- Lower of two body plates of a 3.8 kg multirotor. It carries arms, battery and power electronics. 10 a year.
- Datum: aircraft centre, x forward, mm. A matching plate lies 19 above.
- M3 arm bolts at (±52.5, ±40.7) and (±66.5, ±65); plate spacers at (146, 0) and (-171, ±13); mast bolts at (80, ±38) and (120, ±38).
- Distribution board on M3 screws at (±8, ±26).
- Rubber dampers with 8 mm necks at (141, ±34).
- Controller stacks, 24 wide, centred at (±100, ±20), each held by a 2.5 mm cable tie.
- Battery underneath, 65 wide, 800 g, in two 25 mm straps at x = -27 and 34. Between it and the plate is a foam pad, 156 x 44, stuck on and centred at (-19, 0).
- Full thrust: 34.6 N a side at y = 232. Landing: about 640 N a leg through the arms (estimate).
- Radios work close by. Cooling air has to pass.

The plate has to join many bolt patterns in one plane and must not screen the radios. That rules out carbon and aluminium, so it is 1.6 mm glass-epoxy, drilled and routed with no tooling.

With its partner 19 mm above, it works as the flange of a beam. Full thrust bends the body with 34.6 N x 232 mm = 8 N m. Over 20.6 mm between the plates' middles that is 390 N, or about 1 MPa across the 237 mm left at the centreline. There is plenty to spare in flight, so six windows take out weight. The battery's pad covers the two at x = 3 and -60; the other four let air through. The landing shock at the bolt holes remains to be tested.

The outline is 330 mm long and swells to 156 mm where the outer arm bolts sit, then narrows toward the tail. Strap slots stand just outside the battery's width, so the straps pull straight up. Slots are 3.2 mm wide and windows have 6 mm corners, which suits a router.

The model, in CadQuery:

```python
"""Bottom plate."""

import math
import cadquery as cq

ARM_Z, ARM_ANGLE, ARM_ROOT = 160, 60, 29
INNER_BOLT, OUTER_BOLT = 47, 75
CORNERS = {"front right": (1, -1), "front left": (1, 1), "rear left": (-1, 1), "rear right": (-1, -1)}
PLATE = 1.6
M3_HOLE = 3.2
BODY_OUTLINE = [(152, 45, 10), (88, 45, 5), (82, 68, 6), (62, 79, 6), (46, 68, 12), (-46, 68, 12), (-62, 79, 6), (-82, 68, 6), (-88, 39, 8), (-132, 39, 15), (-152, 20, 15), (-178, 20, 6)]  # x, y, radius of the left half
BODY_POSTS = [(146, 0), (-171, 13), (-171, -13)]
DAMPER_X = 141
DAMPER_Y = 34
DAMPER_NECK = 8
SLOT = 3.2  # width of routed slots
WINDOW_R = 6
BOTTOM_WINDOWS = [(0, 52, 64, 18), (0, -52, 64, 18), (3, 0, 28, 36), (64, 0, 20, 44), (-60, 0, 28, 36), (132, 0, 14, 44)]  # x, y, length, width: all for lightness; the third and fifth lie over the battery's pad, the others also pass air
BATTERY = (167, 65, 35)
STRAP_XS = (-27, 34)
STRAP_W = 25
ESC = (45, 24, 7.5)
ESC_X = 100
ESC_Y = 20
TIE_W = 2.5
BOARD_HOLES = [(x, y) for x in (-8, 8) for y in (-26, 26)]
MAST_X = 100
MAST_BOLT_PITCH = (40, 76)
MAST_BOLTS = [(MAST_X + i * MAST_BOLT_PITCH[0] / 2, j * MAST_BOLT_PITCH[1] / 2) for i in (-1, 1) for j in (-1, 1)]


def on_arm(sx, sy, station, across=0, up=0):
    """A point of an arm; across counts away from the other arm on that side."""
    c, s = math.cos(math.radians(ARM_ANGLE)), math.sin(math.radians(ARM_ANGLE))
    return cq.Vector(sx * (ARM_ROOT + station * c + across * s), sy * (station * s - across * c), ARM_Z + up)


def bolt_places(station):
    return [on_arm(*corner, station).toTuple()[:2] for corner in CORNERS.values()]


def rounded(corners, thickness, mirrored=False):
    """A polygon of (x, y, radius) corners; mirrored adds its other half."""
    corners = corners + [(x, -y, r) for x, y, r in corners[::-1]] * mirrored
    body = cq.Workplane("XY").polyline([corner[:2] for corner in corners]).close().extrude(thickness)
    for x, y, r in corners:
        body = body.edges(cq.selectors.NearestToPointSelector((x, y, thickness / 2))).fillet(r)
    return body


def body_plate():
    return (
        rounded(BODY_OUTLINE, PLATE, mirrored=True)
        .pushPoints(bolt_places(INNER_BOLT) + bolt_places(OUTER_BOLT) + BODY_POSTS + MAST_BOLTS)
        .circle(M3_HOLE / 2)
        .cutThruAll()
        .pushPoints([(DAMPER_X, DAMPER_Y), (DAMPER_X, -DAMPER_Y)])
        .circle(DAMPER_NECK / 2)
        .cutThruAll()
    )


strap_slots = [(x, j * (BATTERY[1] + SLOT) / 2) for x in STRAP_XS for j in (-1, 1)]
tie_slots = [
    (i * ESC_X, j * ESC_Y + k * (ESC[1] + SLOT) / 2)
    for i in (-1, 1) for j in (-1, 1) for k in (-1, 1)
]  # for the cable ties

plate = (
    body_plate()
    .pushPoints(BOARD_HOLES)
    .circle(M3_HOLE / 2)
    .cutThruAll()
    .pushPoints(strap_slots)
    .slot2D(STRAP_W + 1 + SLOT, SLOT)
    .cutThruAll()
    .pushPoints(tie_slots)
    .slot2D(TIE_W + 1 + SLOT, SLOT)
    .cutThruAll()
)
for x, y, length, width in BOTTOM_WINDOWS:
    window = cq.Workplane("XY").center(x, y).rect(length, width).extrude(PLATE).edges("|Z").fillet(WINDOW_R)
    plate = plate.cut(window)

result = plate
```
